- Hangs a lifter's fork on its chain and carries everything below the hook: 1.69 kN, and about 3.2 kN in the proof test.
- Fork: two cheeks, 20 mm over their outer faces, with an 8.5 mm slot and 8.2 mm holes.
- Chain link: 6 mm wire, at least 8.4 mm wide inside. The bolt must pass through it.
- Far side, from the cheek's face: a 1.6 mm washer, then an M8 castle nut whose slots, 2.5 mm wide, run from 6.5 to 9.5 mm of its height.
- The nut must not squeeze the cheeks together, and must not come off.
- The link rocks on the bolt at every lift, indoors.
- It comes out whenever the cylinder is serviced.
- 200 a year.

The link's inside width limits the shank to 8 mm, so strength must come from the steel. Taken as a beam between the middles of the cheeks, 14.25 mm apart, it bends with 1690 x 14.25 / 4 / 50.3 mm³ = 120 MPa, and about 225 MPa in the proof test. Tempered 42CrMo4 takes that with a wide margin.

It is turned from hexagon bar, with a head 14 mm across flats, and plated.

The shank is plain for 20.3 mm, just past the far cheek. Both cheeks and the link therefore bear on full diameter, and the thread starts inside the washer.

The nut is only run up by the fingers. A 2 mm cross hole 29.6 mm from the head lies at mid-height of the nut's slots, and a pin there locks it. At 35 mm long, the bolt ends 3.9 mm beyond the nut.

The model, in build123d:

```python
"""Fork bolt."""

from math import sqrt
from build123d import *

HEX = {4: (7, 2.8, 3.2, 5), 6: (10, 4, 5.2, 7), 8: (13, 5.3, 6.8, 9.2), 10: (16, 6.4, 8.4, 11.4)}  # flats, head, nut, locking nut
HEX_BEVEL = 0.06  # of the flats: how far down a hexagon's corners are turned off
WASHER = {4: (4.3, 9, 0.8), 6: (6.4, 12, 1.6), 8: (8.4, 16, 1.6)}
FORK_W = 20
FORK_BOLT_D = 8
FORK_BOLT_L = 35
FORK_BOLT_AF = 14
CASTLE_H = 9.5
CASTLE_HEX = 6.5
FORK_PIN_D = 2
FORK_PIN_AT = FORK_W + WASHER[8][2] + (CASTLE_HEX + CASTLE_H) / 2


def half_section(*corners):
    """The half section of a round piece through its (radius, z) corners; a third number chamfers that corner."""
    points = []
    for before, corner, after in zip(corners[-1:] + corners[:-1], corners, corners[1:] + corners[:1]):
        here = Vector(corner[:2])
        points += [here + (Vector(other[:2]) - here).normalized() * corner[2] for other in (before, after)] if len(corner) > 2 else [here]
    with BuildSketch(Plane.XZ) as section:
        with BuildLine():
            Polyline(*points, close=True)
        make_face()
    return section.sketch


def hexagon(flats, height):
    """A hexagon with turned-off corners, standing on z = 0."""
    corner, drop = flats / sqrt(3) + 0.1, flats * HEX_BEVEL
    with BuildPart() as part:
        with BuildSketch():
            RegularPolygon(flats / 2, 6, major_radius=False)
        extrude(amount=height)
        revolve(half_section((0, 0), (flats / 2 - 0.05, 0), (corner, drop), (corner, height - drop), (flats / 2 - 0.05, height), (0, height)), mode=Mode.INTERSECT)
    return part.part


with BuildPart() as part:
    add(hexagon(FORK_BOLT_AF, HEX[FORK_BOLT_D][1]))
    revolve(half_section((0, 0), (0, -FORK_BOLT_L), (FORK_BOLT_D / 2, -FORK_BOLT_L, 0.8), (FORK_BOLT_D / 2, 0)))
    with Locations(Pos(0, 0, -FORK_PIN_AT) * Rot(90, 0, 0)):
        Hole(FORK_PIN_D / 2)

result = part.part
```
